- One of four mounts that carry a 190 g camera and computer module on a quadcopter and keep out rotor vibration at 83 Hz.
- The module should bounce at 25 Hz or less.
- Datum: the carrier's upper face, z = 0 along the mount's axis. The axis leans 25° from upright, its top toward the module.
- Carrier below: web 2.5 mm thick with a 7.2 mm hole; room 9.4 mm across under it.
- Module's lug above: from z = 3.2 to 9.2, with a 6.6 mm hole; room 9 mm across over it.
- Between them, room 9.6 mm across.
- Travel is limited elsewhere to 2 mm. The mount must stay in both holes until then.
- Fitted by hand from below, through both holes.
- 0 to 35 °C; 1,200 a year.

A quarter of the module is 47 g. For 25 Hz or less, each mount may have at most (2π x 25)² x 0.047 = 1.2 N/mm. A solid plug in a 3.2 mm gap would be far stiffer, so the part between the holes is a hollow barrel, 9 mm across with a 0.5 mm wall. In soft silicone of 30 Shore A I expect 0.9 N/mm, which gives 22 Hz along its axis. At 25° of lean the upright bounce takes 0.82 of this stiffness and 0.18 of the sideways one; this is to be tested at that lean.

Foot and neck fill their holes, and lips 1.2 mm thick reach 0.9 mm over each edge. The neck has a 2.6 mm bore, so it can fold when it is pulled through the 6.6 mm hole.

At 1,200 a year a small compression mould pays. Its halves meet in a plane through the axis and open sideways, because the lips and the barrel would lock them along it. The barrel's inside is 8 mm wide but opens through a 5.4 mm hole in the foot, and silicone stretches enough to be blown off the core pin.

The part in CadQuery (millimetres):

```python
"""Damper. A foot in the carrier, a neck in the hull's lug, and between them, from z = 0, a thin barrel that gives."""

import cadquery as cq

DAMPER_NECK, DAMPER_FOOT, DAMPER_WAIST, DAMPER_BORE, DAMPER_LIP = 6.6, 7.2, 9, 2.6, 0.9  # the neck stands in the hull, the foot in the carrier; a lip reaches so far over each hole
DAMPER_WALL = 0.5
FLANGE_T = 1.2
WEB_T = 2.5
WAIST_H = 3.2
LUG_T = 6
LIP_ROUND = 0.8


def damper_room():
    """The hollow of a damper."""
    barrel = (
        cq.Workplane("XZ")
        .moveTo(foot, 0)
        .threePointArc(waist, (neck, WAIST_H))
        .lineTo(-DAMPER_WALL, WAIST_H)
        .lineTo(-DAMPER_WALL, 0)
        .close()
        .offset2D(-DAMPER_WALL)
        .revolve(360, (0, 0, 0), (0, 1, 0))
    )
    foot_hole = cq.Workplane("XY", origin=(0, 0, low)).circle(foot - DAMPER_LIP).extrude(WAIST_H / 2 - low)
    neck_hole = cq.Workplane("XY").circle(DAMPER_BORE / 2).extrude(top + FLANGE_T)
    return barrel.union(foot_hole).union(neck_hole)


foot, neck, low, top = DAMPER_FOOT / 2, DAMPER_NECK / 2, -WEB_T - FLANGE_T, WAIST_H + LUG_T
waist = (DAMPER_WAIST / 2, 0.45 * WAIST_H)

damper = (
    cq.Workplane("XZ")
    .moveTo(0, low)
    .lineTo(foot + DAMPER_LIP - LIP_ROUND, low)
    .tangentArcPoint((LIP_ROUND, LIP_ROUND))
    .lineTo(foot + DAMPER_LIP, -WEB_T)
    .lineTo(foot, -WEB_T)
    .lineTo(foot, 0)
    .threePointArc(waist, (neck, WAIST_H))
    .lineTo(neck, top)
    .lineTo(neck + DAMPER_LIP, top)
    .lineTo(neck + DAMPER_LIP, top + FLANGE_T - LIP_ROUND)
    .tangentArcPoint((-LIP_ROUND, LIP_ROUND))
    .lineTo(0, top + FLANGE_T)
    .close()
    .revolve(360, (0, 0, 0), (0, 1, 0))
    .cut(damper_room())
)

result = damper
```
